- Function: carry compressed air, up to 7 bar, across the joint between a robot's tool changer and its tool, and seal each time a tool is locked on.
- Heights count from the floor of the changer's cup.
- Seat in that floor: 7.5 mm hole, 2.5 mm deep, widened to 8.4 mm over its lowest 1 mm. A 3.5 mm air hole opens into its bottom.
- Tool: a flat spigot end comes down to height 0. It is flat only to a radius of 27 mm from the cup's axis; beyond that it is chamfered. The seat's centre lies at a radius of 23.6 mm.
- Keep a bore of at least 3 mm.
- It must stay in place when the tool leaves, yet be replaceable from above by hand.
- Six per changer, 2,400 a year.

A face seal that is squeezed at every tool change has to be soft and wear well, so the nozzle is moulded polyurethane rubber.

It stands 0.5 mm above the floor, and the arriving spigot presses it flush. The top is drawn in to 6.2 mm across. Its edge then lies 23.6 + 3.1 = 26.7 mm from the cup's axis, on the flat of the spigot. At the full 7.5 mm it would reach 27.3 mm and run onto the chamfer.

The bore is 4 mm, wider than the air hole below, and opens to 5.4 mm at the top. That leaves a lip only 0.4 mm wide, which bends easily and follows the spigot's face.

An 8.4 mm flange, 1 mm high, snaps into the wide part of the seat. It overlaps the 7.5 mm hole by 0.45 mm all round: enough to hold the nozzle as the tool leaves, while soft rubber still lets it be pulled out and renewed without tools or glue.

The model, in build123d:

```python
"""Nozzle. Heights here count from the bottom of its seat, 2.5 mm below the cup's floor."""

from build123d import *

NOZZLE_D, NOZZLE_IN, NOZZLE_PROUD, NOZZLE_LIP = 7.5, 2.5, 0.5, 6.2  # the lip lies within the spigot's 1 mm chamfer
UNDERCUT_D, UNDERCUT_H = 8.4, 1

outer, flange, top = NOZZLE_D / 2, UNDERCUT_D / 2, NOZZLE_IN + NOZZLE_PROUD
with BuildPart() as nozzle:
    with BuildSketch(Plane.XZ):
        Polygon((2, 0), (flange, 0), (flange, UNDERCUT_H), (outer, UNDERCUT_H), (outer, NOZZLE_IN),
                (NOZZLE_LIP / 2, top), (NOZZLE_LIP / 2 - 0.4, top), (2, 1.2), align=None)
    revolve(axis=Axis.Z)

result = nozzle.part
```
